- The upright of a stand that carries a liquid filter from above. A foot plate and a top plate are joined to its ends for good.
- Datum: the upper face of the foot plate, at the upright's axis.
- The foot plate is 120 mm square. The top plate's underside is 392 mm up; it is 80 mm wide and reaches forward over the filter. Both are 8 mm stainless.
- The filter's axis is 100 mm in front of the datum. The filter is 130 mm across and must not touch the upright.
- Load: 70 N of filter and liquid on that axis, and a 200 N pull at the top when fittings are tightened.
- Two earth wires end on the rear face, 92 and 360 mm up, each under its own M5 x 6 mm screw.
- Pump well: solvent drips and vapour.
- 20 a year.

The upright needs flat faces for two earth lugs and metal that takes a thread, so I choose square tube, 50 x 50 x 3 mm. A 3 mm wall holds nearly four turns of M5. Stainless 304 suits the drips and welds to the plates.

Strength is no problem. The filter makes 7 N m, and a 200 N pull at 392 mm makes 78 N m, which together is about 11 MPa in this section. The front face stands 75 mm from the filter's axis, so it clears the 65 mm radius by 10 mm.

The tube is sawn to 392 mm. Two holes are drilled and tapped in the rear face before welding. Welding the plates on closes both ends, and these holes let the hot air out, so no separate vent is needed.

The model, in build123d:

```python
"""Filter stand."""

from build123d import *

FRONT = (0, -1, 0)
LOW = (Align.CENTER, Align.CENTER, Align.MIN)
CUT = Mode.SUBTRACT
WALL = 10
TUBE = 50
TUBE_WALL = 3
TUBE_R = 4
FRAME_Z = 100
FLOOR_Z = FRAME_Z + TUBE
FLOOR_TOP = FLOOR_Z + WALL
PLINTH_T = 20
PLINTH_TOP = FLOOR_TOP + PLINTH_T
FILTER_AT = (1150, 230, 530)
FILTER_H = 50
STAND_T = 8
STAND_EARTHS = ((0, 92), (0, 360))


def facing(point, way, across=None):
    """A place whose z points along way, and whose x along across."""
    return Plane(point, x_dir=across, z_dir=way).location


def boss(points, way, d, length, mode=Mode.ADD):
    with Locations(*[facing(point, way) for point in points]):
        Cylinder(d / 2, length, align=LOW, mode=mode)


def drill(points, way, d, depth):
    boss(points, way, d, depth, CUT)


def upright(points, y):
    return [(x, y, z) for x, z in points]


def frame_tube(plane, length, wall=TUBE_WALL):
    with BuildSketch(plane) as section:
        RectangleRounded(TUBE, TUBE, TUBE_R)
        RectangleRounded(TUBE - 2 * wall, TUBE - 2 * wall, TUBE_R - wall, mode=CUT)
    extrude(section.sketch, length / 2, both=True)


STAND_H = FILTER_AT[2] + FILTER_H - STAND_T - PLINTH_TOP

with BuildPart() as post:
    frame_tube(Plane.XY.offset(STAND_H / 2), STAND_H)
    drill(upright(STAND_EARTHS, TUBE / 2), FRONT, 5, TUBE_WALL)

result = post.part
```
